Four valves at the rear of the skid show a leaking seal by dripping into funnels. One common pipe has to take these drips to a spout over the floor drain.

Datum is the spout's upright axis; lengths run to the left, heights from the floor. The funnels stand at 29, 329, 629 and 929 mm. Their 18 mm spouts end at height 536 and start to flare at 543. Two 12 mm square stays carry the pipe at 235 and 865 mm, with their tops at 512. The spout is 30 x 2 tube and goes straight down. A disc closes the far end, 965 mm from the datum.

Eight leak tubes of 6 mm bore feed the funnels. Expect product or cleaning liquid at up to 95 C, running freely. 40 pipes a year.

What fixes the diameter is the height between stays and funnels. A pipe lying at 512 mm must have its crown between 536 and 543 mm, so 30 mm outside fits, with the crown at 542. It also matches the spout. The 26 mm bore has 531 mm², more than twice the 8 x 28 = 226 mm² of all the leak tubes.

I saw it from 30 x 2 dairy tube in 316L, as product and cleaning liquid run through it, drill four 18 mm holes through the upper wall only, and polish it.

The right end is mitred at 45 degrees to meet the spout. A bend doesn't fit there: the nearest funnel hole begins 20 mm from the spout's axis, and even a bend of 30 mm radius would start before that. The mitre's short side ends 15 mm from the axis. The left end is square for its disc.

The pipe lies level, so a film of liquid stays in it.

CAD program (CadQuery, mm):

```python
"""Collector. Along x, mitred at the origin for its spout; left is -x, and z = 0 is the pipe's axis, 527 mm above the floor."""

import cadquery as cq

PITCH_X = 300
COLUMNS = [PITCH_X * (i - 1.5) for i in range(4)]
FUNNEL_OFFSET = 114
FUNNEL_SPOUT = 18
COLLECTOR_D = 30
COLLECTOR_WALL = 2
COLLECTOR_LEFT = -600
COLLECTOR_RIGHT = 365

r = COLLECTOR_D / 2
tube = (
    cq.Workplane("YZ", origin=(r, 0, 0))
    .circle(r)
    .circle(r - COLLECTOR_WALL)
    .extrude(-(COLLECTOR_RIGHT - COLLECTOR_LEFT + r))
)

mitre = (
    cq.Workplane("XZ")
    .polyline([(-COLLECTOR_D, -COLLECTOR_D), (COLLECTOR_D, -COLLECTOR_D), (COLLECTOR_D, COLLECTOR_D)])
    .close()
    .extrude(COLLECTOR_D, both=True)
)

spouts = (
    cq.Workplane("XY")
    .pushPoints([(x - FUNNEL_OFFSET - COLLECTOR_RIGHT, 0) for x in COLUMNS])
    .circle(FUNNEL_SPOUT / 2)
    .extrude(COLLECTOR_D)
)

result = tube.cut(mitre).cut(spouts)
```
